This housing tips about the bend axis of a robot's wrist and carries the tool's reducer. Datum: bend axis along y (left), x to the tool; mm.

It straddles the wrist head: radius 66, from y=−52 to 50. At full bend, 125° each way, the head's neck (radius 49) lies 55° from +x.

- Right: bend reducer, body 160, 200 flange seated at y=−104, twelve M8 on 182.
- Left: 60 mm trunnion ending at y=76, with 60x78x10 bearing and 60x75x8 seal.
- Front: tool reducer, body 140, seated at x=158 and 20 deep, twelve M8 on 164.
- Left side: greased gears, 58 mm maximum, at x=0, 53 and 106; they and the outer ends of their shafts lie within y=76 to 102. The middle one has a 12 mm pin; the last a bearing sleeve, 60 mm with 36 spigot, shoulder at y=50, four M5 on 46.
- In the nose: two greased mitre gears, 47 mm, on axes that cross at x=106, y=0. One is on the last gear's shaft, from y=16 to 36, the other on the tool reducer's input, from x=122 to 142.

Load: 165 kg at x=215; drive peak 2,500 N m. Overspray. 1,000 yearly.

The housing rides at the end of a long arm, so I choose A356 aluminium, sand cast with cores in fork and nose, and milled from three sides.

The right cheek is 44 mm thick, enough for M8 threads 21 mm deep. The left cheek is a gear case: a 20 mm floor at y = 76 carries the trunnion's bearing and the pin, and its open side is faced at y = 109 for a cover, so the gears go in from outside. The sleeve passes through the floor with 0.5 mm of play all round, and is seated and screwed in the nose's wall at y = 50. The cast inner faces clear the head by 8 and 6 mm.

Between the cheeks the nose narrows backward to a wedge that begins at x = 72. Its flanks slope at 54°, nearly parallel to the neck at full bend, and pass it by about 4 mm.

The trunnion's bearing seat is 0.04 mm tight, because aluminium grows more than the steel ring when warm. Plugged ports let grease into the case and through to the tool reducer.

The part in CadQuery (millimetres):

```python
"""Tilt housing."""

import math
import cadquery as cq

STOCK = 3  # machining stock on castings
DRAFT = 1.5
LEAD_IN = 0.5
HOT_TIGHT = 0.04
PITCH = {5: 0.8, 6: 1, 8: 1.25, 14: 1.5}
BEARINGS = {"6812": (60, 78, 10)}
ZERO_D, ZERO_DEPTH = 6, 10  # each joint has a gauge hole on both its links; they stand in line at 0, for mastering
SEALS = {60: (75, 8)}  # by shaft: outside, width
PLUG_THREAD = 14
PLUG_L = 10
PASSAGE_D = 8


def circle(pcd, count, start=0.0):
    """Points on a bolt circle."""
    angles = [math.radians(start + k * 360 / count) for k in range(count)]
    return [(pcd / 2 * math.cos(a), pcd / 2 * math.sin(a)) for a in angles]


J5_RED = dict(body_d=160, case_screw=8, case_bolts=circle(182, 12, 15))
J6_RED = dict(body_d=140, case_screw=8, case_bolts=circle(164, 12, 15))
MODULE = 2
HEAD_LEFT = 50
J6_MITRE_BACK = 36
FORK_RIGHT = -60
FORK_LEFT = 56
J5_SEAT = -104
J5_RING_R = 106
CASE_FLOOR = 76
CASE_FACE = 109
CASE_BACK = -72
CASE_FRONT = 156
CASE_HALF = 73
SIDE_COVER_SCREWS = [(x, s * z) for x, z in ((-57, 32), (45, 58), (143, 38)) for s in (-1, 1)]
SIDE_GEAR_Z = 27
IDLER_Z = 26
CROSS_OUT = MODULE * (SIDE_GEAR_Z + IDLER_Z)
CARTRIDGE_D, CARTRIDGE_SPIGOT, CARTRIDGE_SCREWS = 60, 36, circle(46, 4, 45)
J6_SEAT, J6_SEAT_DEPTH, NOSE_R = 158, 23, 91


def left(y, x=0):
    """The plane at y that looks to the robot's left; its points are (x, -z)."""
    return cq.Plane((x, y, 0), (1, 0, 0), (0, 1, 0))


def right(y):
    """The plane at y that looks to the robot's right; its points are (x, z)."""
    return cq.Plane((0, y, 0), (1, 0, 0), (0, -1, 0))


def outline(points):
    """A closed wire through (x, y, corner radius)."""
    ends, edges = [], []
    for k, (x, y, radius) in enumerate(points):
        here = cq.Vector(x, y, 0)
        back, ahead = ((cq.Vector(*points[(k + s) % len(points)][:2], 0) - here).normalized() for s in (-1, 1))
        half = back.getAngle(ahead) / 2
        run = radius / math.tan(half)
        middle = here + (back + ahead).normalized() * (radius / math.sin(half) - radius)
        ends.append((here + back * run, middle, here + ahead * run))
    for (start, middle, end), following in zip(ends, ends[1:] + ends[:1]):
        edges.append(cq.Edge.makeThreePointArc(start, middle, end))
        edges.append(cq.Edge.makeLine(end, following[0]))
    return cq.Wire.assembleEdges(edges)


def inset(points, by):
    """The same outline, smaller all round; it is convex and runs counterclockwise."""
    line = [cq.Vector(x, y, 0) for x, y, _ in points]
    up = cq.Vector(0, 0, 1)
    out = []
    for k, point in enumerate(points):
        before, after = (up.cross(line[(j + 1) % len(line)] - line[j]).normalized() for j in (k - 1, k))
        moved = line[k] + (before + after) * (by / (1 + before.dot(after)))
        out.append((moved.x, moved.y, point[2] - by))
    return out


def drafted(plane, points, height, draft=DRAFT):
    """A solid that narrows from the plane to height."""
    far = outline(inset(points, height * math.tan(math.radians(draft))))
    solid = cq.Solid.makeLoft([outline(points), far.moved(cq.Location((0, 0, height)))], True)
    return cq.Workplane(obj=solid.moved(plane.location))


def bored(body, plane, d, depth):
    """A round seat with a lead-in."""
    section = cq.Plane(plane.origin, plane.xDir, plane.yDir * -1)
    seat = (
        cq.Workplane(section)
        .polyline([(0, -depth), (d / 2, -depth), (d / 2, -LEAD_IN), (d / 2 + LEAD_IN, 0), (0, 0)])
        .close()
        .revolve(360, (0, 0, 0), (0, 1, 0))
    )
    return body.cut(seat)


def drilled(body, plane, points, d, depth):
    return body.cut(cq.Workplane(plane).pushPoints(points).circle(d / 2).extrude(-depth))


def tapped(body, plane, points, screw, depth):
    body = drilled(body, plane, points, screw, depth)
    return drilled(body, plane, points, screw - PITCH[screw], depth + 2 * PITCH[screw])


TILT_PORTS = [cq.Plane((x, 92, s * (CASE_HALF - 0.5)), (1, 0, 0), (0, 0, s)) for x, s in ((10, 1), (92, -1))]
TILT_CHEEK = [
    (-J5_RING_R - 2, -J5_RING_R - 2, J5_RING_R),
    (58, -J5_RING_R - 2, 70),
    (152, -56, 12),
    (152, 56, 12),
    (58, J5_RING_R + 2, 70),
    (-J5_RING_R - 2, J5_RING_R + 2, J5_RING_R),
]
SIDE_CASE = [(CASE_BACK, -CASE_HALF, 42), (CASE_FRONT, -CASE_HALF, 22), (CASE_FRONT, CASE_HALF, 22), (CASE_BACK, CASE_HALF, 42)]
SIDE_POCKET = [(-48, -46, 30), (120, -46, 20), (140, -8, 15), (140, 8, 15), (120, 46, 20), (-48, 46, 30)]


def tilt_room():
    return (
        cq.Workplane("XZ", origin=(0, 37, 0))
        .polyline([(80, -9), (119, -54), (140, -54), (140, 54), (119, 54), (80, 9)])
        .close()
        .extrude(67)
        .edges("|Y").edges("<<X[1]").fillet(10)
        .edges("|Y and <X").fillet(5)
    )


def tilt_housing_casting():
    wedge = (
        cq.Workplane("XZ")
        .polyline([(72, -10), (134, -96), (170, -96), (170, 96), (134, 96), (72, 10)])
        .close()
        .extrude(100, both=True)
        .edges("|Y and <X").fillet(8)
    )
    pocket = drafted(right(CASE_FACE + 6), SIDE_POCKET, CASE_FACE + 6 - CASE_FLOOR - STOCK, draft=2)
    return (
        cq.Workplane("YZ", origin=(60, 0, 0))
        .circle(NOSE_R)
        .extrude(J6_SEAT - 60)
        .intersect(wedge)
        .union(drafted(right(FORK_RIGHT), TILT_CHEEK, FORK_RIGHT - J5_SEAT))
        .union(drafted(left(FORK_LEFT), SIDE_CASE, CASE_FACE - FORK_LEFT))
        .cut(tilt_room())
        .cut(pocket.faces("<Y").edges().fillet(3))
    )


def make_tilt_housing():
    tilt = tilt_housing_casting()

    # J5 reducer seat
    tilt = bored(tilt, right(J5_SEAT), J5_RED["body_d"], FORK_RIGHT - J5_SEAT + 0.5)
    tilt = tapped(tilt, right(J5_SEAT), J5_RED["case_bolts"], J5_RED["case_screw"], 21)
    tilt = tapped(tilt, left(CASE_FACE), SIDE_COVER_SCREWS, 6, 14)

    # floor of the gear case, round the bearing and round the cartridge
    floor = cq.Workplane(left(CASE_FLOOR, 53)).rect(126, 72).extrude(4).edges("|Y").fillet(10)
    tilt = tilt.cut(floor)
    tilt = tilt.cut(cq.Workplane(left(CASE_FLOOR)).circle(86 / 2).extrude(4))
    tilt = tilt.cut(cq.Workplane(left(CASE_FLOOR, CROSS_OUT)).circle(63 / 2).extrude(4))

    # trunnion bearing seat and seal seat
    _, bearing_d, bearing_width = BEARINGS["6812"]
    tilt = bored(tilt, left(CASE_FLOOR), bearing_d - HOT_TIGHT, bearing_width)
    tilt = bored(tilt, left(CASE_FLOOR - 10), SEALS[CARTRIDGE_D][0], CASE_FLOOR - 10 - FORK_LEFT)

    # cartridge recess and seat
    tilt = drilled(tilt, left(CASE_FLOOR, CROSS_OUT), [(0, 0)], CARTRIDGE_D + 1, CASE_FLOOR - HEAD_LEFT)
    tilt = bored(tilt, left(HEAD_LEFT, CROSS_OUT), CARTRIDGE_SPIGOT, HEAD_LEFT - J6_MITRE_BACK + 1)
    tilt = tapped(tilt, left(HEAD_LEFT, CROSS_OUT), CARTRIDGE_SCREWS, 5, 9)

    # idler pin seat
    tilt = drilled(tilt, left(CASE_FLOOR), [(CROSS_OUT / 2, 0)], 12, 16)
    # grease passages to the J6 reducer
    tilt = drilled(tilt, left(CASE_FLOOR + STOCK + 1), [(111, -37), (111, 37)], PASSAGE_D, 46)

    # J6 reducer seat
    nose = cq.Plane((J6_SEAT, 0, 0), (0, 1, 0), (1, 0, 0))
    tilt = bored(tilt, nose, J6_RED["body_d"], J6_SEAT_DEPTH)
    tilt = tapped(tilt, nose, J6_RED["case_bolts"], J6_RED["case_screw"], 18)

    # zero gauge holes
    for at in ((0, 66, CASE_HALF + 1), (J6_SEAT - 8, 0, NOSE_R + 1)):
        tilt = drilled(tilt, cq.Plane(at, (1, 0, 0), (0, 0, 1)), [(0, 0)], ZERO_D, ZERO_DEPTH)

    # grease ports
    for port in TILT_PORTS:
        tilt = tapped(tilt, port, [(0, 0)], PLUG_THREAD, PLUG_L + 3)
        tilt = drilled(tilt, port, [(0, 0)], PASSAGE_D, 30)
    return tilt


result = make_tilt_housing()
```
